A hub motor's fixed axle needs clamping from below so that it neither drops out nor turns. The robot has two such wheels, so we need 400 pieces a year.

The axle is 16 mm thick, with a flat on its underside 6.5 mm below its axis. It lies in a slot, open downward, in an aluminium carrier 30 mm wide along the axle. The carrier's lower face is 44 mm long, fore and aft, lies 6 mm below the axis and has two M6 threads, 15 mm before and 15 mm behind it. The motor's reaction peaks at 8 N m, in both directions.

When the wheel rises, the piece enters an opening in the chassis that is 52 mm long, fore and aft, centred on the axle. Expect damp floors and dust.

The flat stands 0.5 mm below the carrier's face, so a plain flat plate bears on the axle alone and all the screw force clamps it.

The flat is 9.3 mm wide. To hold 8 N m without counting on friction, the clamp needs 8,000 / 4.66 = 1.7 kN. Two M6 screws at 4 N m give about 6.7 kN. Over the 30 mm between them that bends the plate with 6,700 × 30 / 4 = 50,000 N mm. At 8 mm thickness the section has 299 mm³, so the stress is 167 MPa. S235 holds that; a 5 mm plate would see over 400 MPa. The screws must therefore be tightened to a set torque.

The plate measures 28 × 48 mm, which leaves 2 mm at each end in the chassis opening. Its corners are R3, and the two holes are 6.6 mm. It is laser-cut, tumbled to take off the burr, and zinc-plated.

The part in build123d (millimetres):

```python
"""Axle cap. Its lower face lies on z = 0, 14.5 below the axle's axis; x runs along the axle."""

from build123d import *

CLEAR = {3: 3.4, 4: 4.5, 5: 5.5, 6: 6.6}
CARRIER_T = 30
CARRIER_BELLY = 44
CAP_T = 8
CAP_SCREW_Y = 15
SIDES = (-1, 1)


def holes(points, d):
    with Locations(*points):
        Circle(d / 2, mode=Mode.SUBTRACT)


with BuildPart() as cap:
    with BuildSketch():
        RectangleRounded(CARRIER_T - 2, CARRIER_BELLY + 4, 3)
        holes([(0, s * CAP_SCREW_Y) for s in SIDES], CLEAR[6])
    extrude(amount=CAP_T)

result = cap.part
```
